A coolant tank stands on two skids, and each skid needs a place on the concrete floor that it can't wander from.

Two steel guide bars keep each skid in line. They are 19.05 mm wide, 12.7 high and 1,190 long, and their centres lie 36 mm either side of the skid's middle. Your piece lies under the bars, joins them and holds them to the floor. The skid is 44.5 mm wide and stands between them, from 87 mm on and past their far end. A robot's floor plate begins 1,215 mm from the bars' near end.

The full tank weighs about 300 kg, shared by two skids. Spilt coolant is normal. We need 24 a year.

The floor carries the weight; this piece only ties the bars together and stops them sliding. A flat steel sole 3 mm thick is enough. The load is 1,500 N on over a metre of skid.

It is 91 mm wide, so its edges lie flush with the bars' outer sides, where they can be welded. It is as long as the bars, 1,190 mm, and ends 25 mm short of the robot's floor plate.

Floor anchors cannot stand between the bars, since their heads would lift the skid. So two ears grow out of one edge, 300 and 1,090 mm along, each with a 9 mm hole 15 mm outside the bar. Laser cutting gives sole, ears and holes in one pass, with nothing to weld on. Powder coating follows once the bars are on.

The part in CadQuery (millimetres):

```python
"""Tank track."""

import cadquery as cq

LID_THICK = 3.04
GUIDE_LONG = 1190
GUIDE_OUT = 36

sole = cq.Workplane("XY").box(
    2 * (GUIDE_OUT + 9.525), GUIDE_LONG, LID_THICK, centered=(True, False, False)
)

for y in (300, GUIDE_LONG - 100):  # ears for the floor anchors, clear of the skid
    ear = (
        cq.Workplane("XY", origin=(GUIDE_OUT + 14, y, 0))
        .rect(50, 36)
        .extrude(LID_THICK)
        .edges("|Z")
        .fillet(6)
    )
    hole = (
        cq.Workplane("XY", origin=(GUIDE_OUT + 25, y, 0))
        .circle(9 / 2)
        .extrude(LID_THICK)
    )
    sole = sole.union(ear).cut(hole)

result = sole
```
